I need a bracket for the forward satellite and radio antenna of a pallet carrier, ten a year. It hangs from the front face of the aluminium nose bar, which spans 770.5 to 820.5 above the ground. The bar ends 630 left of the centreline, against a rib 20 thick whose front end is flush with the bar's face.

The antenna is 110 across, 50 high and weighs 0.38 kg. It has a hollow M16 x 1.5 stud, and its lead leaves downward. Its seat is 682 above the ground, with its centre 70 ahead of the bar and 595 left of the centreline. Pallets slide across at 830, a ramp lug's outer face is at 528 from the centreline, and the deck's edge is at 655. Someone will lean on the antenna, so allow 300 N down at its centre. It lives outdoors, in mud and rain.

An angle with one bend does the job: a shelf under the antenna and an upright leg on the bar. It is 6 mm 5052, laser-cut, bent to a 9 mm inside radius and welded to the bar.

The width is 110, the antenna's own, which keeps it 12 clear of the ramp lug. The shelf reaches 125 ahead, to the antenna's front edge. The leg rises to 810 and overlaps the bar by 39.5, and stays below the pallet's path. Its sides are no place for weld: the outer one is flush with the rib's outer face at 650, which leaves no ledge for a fillet, and the inner one is too near the ramp lug for a torch. So it is welded along its top edge, where 10.5 of the bar stands above it, and in the corner under the bar, each for the 90 that lie on the bar.

Leaning puts 300 x 70 = 21 Nm in the shelf near the bend. Over 110 x 6 that is 32 MPa, far below yield. The leg bears the same 21 Nm at the weld under the bar: over 90 x 6 that is 39 MPa, where the heat leaves a yield of about 65. The top weld is pulled with 21 Nm / 39.5 mm = 0.53 kN, or 2 MPa on a 3 mm throat. The stud screws straight into the 6 mm shelf, four turns of thread, and its lead drops free below.

The part in CadQuery (millimetres):

```python
"""Antenna perch. An angle that hangs from the nose bar. Drawn from its tip, y up and z astern."""

import cadquery as cq

NOSE_ANTENNA_Z = 682
NOSE_ANTENNA_OUT = 70
ANTENNA_D, ANTENNA_M, PERCH_T, PERCH_R, PERCH_TOP = 110, 16, 6, 9, 810

PERCH_L, PERCH_RISE = NOSE_ANTENNA_OUT + ANTENNA_D / 2, PERCH_TOP - NOSE_ANTENNA_Z + PERCH_T

angle = (
    cq.Workplane("ZY")
    .moveTo(0, 0)
    .lineTo(PERCH_L - PERCH_T - PERCH_R, 0)
    .tangentArcPoint((PERCH_L, PERCH_T + PERCH_R), relative=False)
    .lineTo(PERCH_L, PERCH_RISE)
    .lineTo(PERCH_L - PERCH_T, PERCH_RISE)
    .lineTo(PERCH_L - PERCH_T, PERCH_T + PERCH_R)
    .tangentArcPoint((PERCH_L - PERCH_T - PERCH_R, PERCH_T), relative=False)
    .lineTo(0, PERCH_T)
    .close()
    .extrude(ANTENNA_D / 2, both=True)
)

bore = (
    cq.Workplane("XZ", origin=(0, PERCH_T, ANTENNA_D / 2))
    .circle(ANTENNA_M / 2)
    .extrude(PERCH_T)
)

result = angle.cut(bore)
```
